Inside a pool robot, a propeller lifts filtered water through a round throat, 70 mm across at its narrowest; the aim is 15 m³/h against 0.07 bar at 2,800 rpm, anticlockwise seen from above, with no more than about 0.25 N m. It sits on an upright stainless shaft: from the tip down to 19.8 mm this is 6 mm across with two flats 5 mm apart, below that 8 mm, and the tip is tapped M3. A seal housing 28 mm across ends 23.5 mm below the tip. Fine grit gets through the filter, the water is chlorinated, and the owner must be able to take the propeller off from above; 60,000 a year.

Flow and speed fix the pitch. Between a 68 mm tip and a 36 mm hub there are 2,610 mm²; with 48 mm of mean pitch, 2,800 rpm would move 21 m³/h without slip, which leaves room for the 15 wanted. The wide hub keeps water from running back down the middle. The tips clear the throat by 1 mm.

The three blades are cambered: their pitch grows from 27 mm at the leading edge to 69 mm at the trailing edge, so that they load the water gradually. Measured upright, they are 2.5 mm thick at the hub, less toward the tip, and thin out to both edges.

Seen from above, each blade covers about 96°, so they don't overlap and two mould halves can part along them. I mould it in PP with 30% glass. The hub is hollow from below to keep its walls thin. A flatted bore takes the torque, and one screw from above holds it. Flow is to be tested.

The model, in CadQuery:

```python
"""Propeller. Three cambered blades with thin edges, on a hollow hub that keeps the water from running back down the middle.

Z runs up the shaft's axis, and the shaft's tip lies at z = 171.5.
"""

import math
import cadquery as cq

WALL = 2.5


def polar(r, angle):
    return (r * math.cos(math.radians(angle)), r * math.sin(math.radians(angle)))


JOINT_Z = 132
PROP_Z, PROP_R, PROP_HUB_R, PROP_PITCH, PROP_SWEEP = 163, 34, 18, 48, 100
PROP_CAMBER = 22  # the pitch is this much less at the sweep's leading end, and this much more at its trailing end; the blade is trimmed 2 degrees short of both
PROP_EDGE = 0.4  # the share of a blade's thickness that is left at both ends of the sweep


def post(r, z0, z1, draft):
    """A round boss or hole of radius r at z0, narrowing toward z1."""
    end = r - abs(z1 - z0) * math.tan(math.radians(draft))
    (low, r_low), (high, r_high) = sorted([(z0, r), (z1, end)])
    return cq.Workplane(obj=cq.Solid.makeCone(r_low, r_high, high - low, pnt=cq.Vector(0, 0, low)))


def around(solid, count):
    return [solid.rotate(cq.Vector(0, 0, 0), cq.Vector(0, 0, 1), k * 360 / count) for k in range(count)]


def flatted(d, flats, z):
    """The section of a shaft with two flats."""
    x, y = flats / 2, math.sqrt(d * d - flats * flats) / 2
    return (
        cq.Workplane("XY", origin=(0, 0, z))
        .moveTo(x, -y)
        .lineTo(x, y)
        .threePointArc((0, d / 2), (-x, y))
        .lineTo(-x, -y)
        .threePointArc((0, -d / 2), (x, -y))
        .close()
    )


PUMP_SEAL_Z = JOINT_Z + 9
PROP_HUB = (PUMP_SEAL_Z + 9, PROP_Z + 11)
PUMP_FLATS_Z = PROP_HUB[0] + 2


def blade_z(a):
    """The height of a blade's middle surface, a degrees ahead of its middle."""
    return PROP_Z - (PROP_PITCH - PROP_CAMBER * a / PROP_SWEEP) * a / 360


def helicoid(r0, r1, low, high, edge=1):
    """A strip that winds round Z like a blade; low and high are taken from its middle surface, and thin to edge at its ends."""
    sections = []
    for k in range(7):
        u = k / 3 - 1
        a, thick = u * PROP_SWEEP / 2, 1 - (1 - edge) * u * u
        corners = ((r0, low[0]), (r1, low[1]), (r1, high[1]), (r0, high[0]))
        sections.append(cq.Wire.makePolygon([cq.Vector(*polar(r, a), blade_z(a) + h * thick) for r, h in corners], close=True))
    return cq.Solid.makeLoft(sections)


def under_blades():
    """What lies under the blades' middle surface, and under the ramps between them, where the mould parts."""
    half = PROP_SWEEP / 2
    ends = [
        [cq.Vector(*polar(r, a), z + h) for r, h in ((2, -60), (2 * PROP_R, -60), (2 * PROP_R, 0), (2, 0))]
        for a, z in ((half, blade_z(half)), (120 - half, blade_z(-half)))
    ]
    ramp = cq.Solid.makeLoft([cq.Wire.makePolygon(end, close=True) for end in ends], True)
    return [*around(helicoid(2, 2 * PROP_R, (-60, -60), (0, 0)), 3), *around(ramp, 3)]


(z0, z1), r = PROP_HUB, PROP_HUB_R
corners = [polar(PROP_R * 1.25, k * (PROP_SWEEP / 2 - 2)) for k in (-1, 1)]
plan = (
    cq.Workplane("XY", origin=(0, 0, z0 - 5))
    .polyline([(0, 0), corners[0], (PROP_R * 1.5, 0), corners[1]])
    .close()
    .extrude(z1 - z0 + 10)
    .edges("|Z")
    .edges(">Y or <Y")
    .fillet(10)
    .intersect(cq.Workplane("XY", origin=(0, 0, z0 - 5)).circle(PROP_R).extrude(z1 - z0 + 10))
)

steps = [post(r, z1, z0, draft=1).intersect(cq.Workplane(obj=sector)).val() for sector in under_blades()]
blade = cq.Workplane(obj=helicoid(r - 2, PROP_R + 1, (-1.3, -0.9), (1.3, 0.9), PROP_EDGE)).intersect(plan).val()

hollow = (
    cq.Workplane("XZ")
    .polyline([(6.3, z0 - 1), (r - 2.8, z0 - 1), (r - 3.2, z1 - WALL), (6.7, z1 - WALL)])
    .close()
    .revolve(360, (0, 0, 0), (0, 1, 0))
    .faces(">Z")
    .edges()
    .fillet(1)
)

propeller = (
    post(r - 0.5, z0, z1, draft=1)
    .union(cq.Workplane("XY").newObject(steps))
    .union(cq.Workplane("XY").newObject(around(blade, 3)))
    .cut(hollow)
    .cut(cq.Workplane("XY", origin=(0, 0, z0 - 1)).circle(4.1).extrude(PUMP_FLATS_Z - z0 + 1))
    .cut(flatted(6.36, 5.36, PUMP_FLATS_Z).extrude(z1 - WALL - PUMP_FLATS_Z, taper=0.52))
    .cut(post(1.7, z1 - WALL - 1, z1 + 1, draft=1))
)

result = propeller
```
